A servo motor drives a robot's elbow by a belt. This part holds the motor beside the joint and lets the belt be tensioned. Datum: joint axis, x toward the motor.

Needs:
- Motor at x = 70.3: pilot Ø50, four M5 screws on a 70 mm circle, the first at 3°; 1.3 kg.
- Two fixed metal blocks with M4 threads at radius 42.5, at 45, -45 and -105°. At 105° stands a cam screw with a Ø10 head and 2 mm throw.
- Travel along x: 3 mm inward to free the belt, 1.5 mm outward to tension it.
- A cable bundle about 16 mm thick runs along the joint axis. The part must come off sideways without unthreading it. The plastic tube round the bundle, Ø19.5, turns with the joint and reaches 5.5 mm into the part's thickness.
- Cable supports: M3 screws at (±9.5, ±25). Earth terminals: M4 at (8, ±37).
- Pass the motor's heat and earth current to the blocks.
- 1,000 a year, indoors, on a moving arm.

All the features lie in one plane, so I laser-cut the part from 6 mm 6061-T6 sheet, then drill and tap its threaded holes in a jig, since the M3 core holes of 2.5 mm are too small to laser-cut cleanly in 6 mm aluminium. Aluminium carries the heat, and the faces stay bare so that heat and earth current pass into the blocks. The 6 mm also gives the motor's M5 screws six millimetres of thread, so no nuts are needed behind it.

Three slots take the block screws. Their centres allow 4.5 mm of travel: 3 inward and 1.5 outward. At the fourth corner a straight edge faces the cam, and turning the cam pushes the plate away from the joint. But a 2 mm throw moves the plate only 4 mm in all, from 3 inward to 1 outward, which is 0.5 mm short of the outward travel needed. So I ask the cam screw's designer for a throw of 2.5 mm with the same Ø10 head, and the plate is drawn for it. The edge lies 6 mm from the screw's axis. The cam reaches 5 + 2.5 = 7.5 mm, which pushes the plate the full 1.5 mm outward, and turned away it reaches only 2.5 mm, which leaves room for the 3 mm inward. The recess round the cam is 17 mm wide, so the turning head, which sweeps 15 mm, has 1 mm at each side.

A gate 24 mm wide runs from the joint axis out through the edge opposite the motor. The plate slides off past the cable bundle, which stays where it is. The gate clears the tube by 2.25 mm at each side, and by 0.25 mm at its closed end when the plate is 3 mm inward.

The motor's pilot hole is 50.2 mm. The threads for cable supports and earth terminals go right through, so they can be tapped from one side.

The part in build123d (millimetres):

```python
"""Motor plate 20."""

import math
from types import SimpleNamespace as Sizes
from build123d import *

LEAD_IN = 0.5
PITCH = {2.5: 0.45, 3: 0.5, 4: 0.7, 5: 0.8, 6: 1, 8: 1.25}
CLEARANCE = {2.5: 2.9, 3: 3.4, 4: 4.5, 5: 5.5, 6: 6.6, 8: 9}
UNIT_20 = Sizes(size=20, ratio=100, torque=40, od=95, flange=8, pcd=84, m=3, screw=16, body=74, depth=25.5, out_z=19, length=51.5, bore=21, shaft=26,
                out_d=62, out_pcd=46, out_n=8, out_m=4, in_d=34, in_pcd=27.5, seal=(85, 105), grams=(938, 276, 120))
UNIT_17 = Sizes(size=17, ratio=50, torque=16, od=84, flange=7, pcd=74, m=3, screw=16, body=64, depth=28.5, out_z=20, length=56.5, bore=19, shaft=24,
                out_d=54, out_pcd=40, out_n=12, out_m=3, in_d=32, in_pcd=25.5, seal=(75, 90), grams=(680, 200, 120))
SPACER, MOTOR_PLATE_T = Sizes(length=36, inner=0.5, outer=10, screw=5.5, end=5), 6  # radii from the reducer's body
BELT_SLACK, BELT_TAKE_UP, CAM = 3, 1.5, Sizes(d=10, throw=2.5, turn=66.5)  # travel of a motor plate, and the cam screw that pushes it; turn: where it meets the edge, 6 from its axis, with the motor at its centre distance
KEY_5, KEY_3 = Sizes(width=5, length=16, sunk=3, hub=2.3), Sizes(width=3, length=16, sunk=1.8, hub=1.4)  # DIN 6885
MOTOR_200 = Sizes(watts=200, torque=0.64, frame=60, corner=40, length=102, flange=7, pilot=50, pcd=70, m=5, shaft=14, reach=30, key=KEY_5, tail=24, grams=(1050, 250))
MOTOR_100 = Sizes(watts=100, torque=0.32, frame=40, corner=27, length=102, flange=5, pilot=30, pcd=46, m=4, shaft=8, reach=20, key=KEY_3, tail=20, grams=(580, 120))
BELT_PITCH = 3
DRIVE_20 = Sizes(unit=UNIT_20, motor=MOTOR_200, teeth=(50, 40, 92), spacers=(75, -75), spread=30, clock=138, hub=30, set_screw=(4, 5))
DRIVE_17 = Sizes(unit=UNIT_17, motor=MOTOR_100, teeth=(40, 25, 57), spacers=(120, -57), spread=15, clock=162, hub=20, set_screw=(3, 4))
POST = Sizes(half=5, near=9.5, thick=5, wall=2.2, gusset=3, tie=12.5, top=17, foot=(28, 18, 31, 3), screws=[(-9.5, 25), (9.5, 25)])  # on the motor plates
PLATE_EARTH = (8, 37)


def polar(r, angle, x=0, y=0):
    return x + r * math.cos(math.radians(angle)), y + r * math.sin(math.radians(angle))


def ring_of(pcd, count, start=0):
    return [polar(pcd / 2, start + 360 * k / count) for k in range(count)]


def arcs(outline):
    """Start, middle and end of the arc on each circle of an outline."""
    normals = [math.degrees(math.atan2(b[1] - a[1], b[0] - a[0]) - math.acos((a[2] - b[2]) / math.dist(a[:2], b[:2])))
               for a, b in zip(outline, outline[1:] + outline[:1])]
    found = []
    for (x, y, r), start, end in zip(outline, normals[-1:] + normals[:-1], normals):
        sweep = (end - start) % 360 if r > 0 else -((start - end) % 360)
        found.append([polar(r, start + sweep * part, x, y) for part in (0, 0.5, 1)])
    return found


def wire(outline):
    if len(outline) == 1:
        return Wire.make_circle(outline[0][2], Plane(origin=(*outline[0][:2], 0)))
    bends = arcs(outline)
    return Wire([edge for bend, after in zip(bends, bends[1:] + bends[:1]) for edge in (Edge.make_three_point_arc(*bend), Edge.make_line(bend[2], after[0]))])


def prism(outline, plane, low, high):
    return Solid.extrude(plane.offset(low) * Face(wire(outline)), plane.z_dir * (high - low))


def spun(profile, plane=Plane.XY):
    """A profile of (radius, height) turned about the plane's normal."""
    return plane * Solid.revolve(Face(Wire.make_polygon([(r, 0, z) for r, z in profile])), 360, Axis.Z)


def above(z):
    return Plane.XY.offset(z)


def clocked(plane, angle):
    return Plane(plane.location * Rot(0, 0, angle))


def flipped(points):
    """Points or an outline as seen from the other side."""
    return [(p[0], -p[1], *p[2:]) for p in points[::-1]]


def tapped(name, plane, points, m, depth, through=False):
    pitch = PITCH[m]
    return Sizes(kind="tap", name=name, plane=plane, points=points, d=m, pitch=pitch, thread=depth + 2.2 * pitch * through, wall=depth,
                 depth=depth + (3.8 if through else 3) * pitch, over=0)


def drill_point(d, angle=140):
    return d / 2 / math.tan(math.radians(angle / 2))


def swept_by(cut):
    """The solids that one feature takes away."""
    if cut.kind == "face":
        x0, y0, x1, y1 = cut.area
        return [cut.plane * Pos(x0, y0) * Solid.make_box(x1 - x0, y1 - y0, cut.over)]
    if cut.kind == "pocket":
        return [prism(cut.outline, cut.plane, -cut.depth, cut.over)]
    if cut.kind == "ring":
        return [spun([(cut.inner, -cut.depth), (cut.outer, -cut.depth), (cut.outer, 0), (cut.inner, 0)], cut.plane)]
    r = cut.d / 2
    if cut.kind == "back":
        return [prism([(0, 0, r)], cut.plane, -cut.depth, 0)]
    top = cut.over + 0.2
    if cut.kind == "bore":
        mouth = [(r, -LEAD_IN), (r + LEAD_IN, 0), (r + LEAD_IN, 0.01), (0, 0.01)] if cut.fit else [(r, cut.over), (0, cut.over)]
        return [spun([(0, -cut.depth), (r, -cut.depth), *mouth], cut.plane)]
    if cut.kind == "tap":
        core = r - cut.pitch / 2
        profile = [(0, -cut.depth - drill_point(2 * core)), (core, -cut.depth), (core, -cut.thread), (r, -cut.thread), (r, 0), (0, 0)]
    elif cut.kind == "ream":
        core = r - 0.1
        profile = [(0, -cut.depth - 1 - drill_point(2 * core)), (core, -cut.depth - 1), (core, -cut.depth), (r, -cut.depth), (r, 0), (0, 0)]
    elif cut.kind == "cone":
        profile = [(0, -r), (r, 0), (0, 0)]
    else:
        profile = [(0, -cut.depth - (drill_point(cut.d, cut.point) if cut.kind == "drill" else 0)), (r, -cut.depth), (r, cut.over), (0, cut.over)]
    hole = spun(profile)
    return [cut.plane * Pos(*point) * hole for point in cut.points]


def machine(cuts):
    """Takes the features off the part that is being built."""
    for cut in cuts:
        add(swept_by(cut), mode=Mode.SUBTRACT)


def pitch_r(teeth):
    return teeth * BELT_PITCH / (2 * math.pi)


def centre_distance(teeth):
    r1, r2 = pitch_r(teeth[0]), pitch_r(teeth[1])
    free = BELT_PITCH * teeth[2] - math.pi * (r1 + r2)
    return (free + math.sqrt(free ** 2 - 8 * (r1 - r2) ** 2)) / 4


def spacer_points(drive):
    """The screws of a motor's two spacers; the first is also the place of its cam."""
    return [polar(drive.unit.body / 2 + SPACER.screw, angle + side * drive.spread) for angle in drive.spacers for side in (1, -1)]


def motor_screws(motor):
    return ring_of(motor.pcd, 4 if motor.frame == 60 else 2, 45)


BRACKET_FOOT_SCREWS, PLATE_EARTHS = flipped(POST.screws), [(PLATE_EARTH[0], side * PLATE_EARTH[1]) for side in (-1, 1)]


def motor_plate_cuts(drive):
    top = above(MOTOR_PLATE_T)
    face = clocked(Plane((centre_distance(drive.teeth), 0, MOTOR_PLATE_T)), drive.clock)
    small = [("Post screws", POST.screws, 3)] + [("Bracket screws", BRACKET_FOOT_SCREWS, 3), ("Earth screws", PLATE_EARTHS, 4)] * (drive is not DRIVE_17)
    return [tapped("Motor screws", face, motor_screws(drive.motor), drive.motor.m, MOTOR_PLATE_T, through=True),
            *[tapped(name, top, points, m, MOTOR_PLATE_T, through=True) for name, points, m in small]]


drive = DRIVE_20

motor, centre, ear = drive.motor, centre_distance(drive.teeth), 7
(cam_x, cam_y), *slots = [(x + (BELT_SLACK - BELT_TAKE_UP) / 2, y) for x, y in spacer_points(drive)]
ears = sorted([(cam_x + ear, cam_y), *slots], key=lambda point: math.atan2(point[1], point[0]))
with BuildPart() as plate:
    with BuildSketch():
        add(Face(wire([(x, y, ear) for x, y in ears])))
        with Locations((centre / 2, 0)):
            Rectangle(centre, motor.frame - 8)
        RectangleRounded(POST.foot[0] + 4, 2 * POST.foot[2], 6)
        with Locations((centre, 0)):
            RectangleRounded(motor.frame, motor.frame, motor.frame / 10, rotation=drive.clock)
            Circle(motor.pilot / 2 + 0.1, mode=Mode.SUBTRACT)
        with Locations((BELT_SLACK - 2 - 30, 0)):
            SlotCenterToCenter(60, drive.unit.bore + 3, mode=Mode.SUBTRACT)
        with Locations(*slots):
            SlotCenterToCenter(BELT_SLACK + BELT_TAKE_UP, CLEARANCE[4], mode=Mode.SUBTRACT)
        with Locations((polar(CAM.throw, CAM.turn, *spacer_points(drive)[0])[0] + CAM.d / 2, cam_y)):  # the edge that the cam pushes
            RectangleRounded(30, CAM.d + 2 * CAM.throw + 2, 2, align=(Align.MAX, Align.CENTER), mode=Mode.SUBTRACT)
    extrude(amount=MOTOR_PLATE_T)
    machine(motor_plate_cuts(drive))

result = plate.part
```
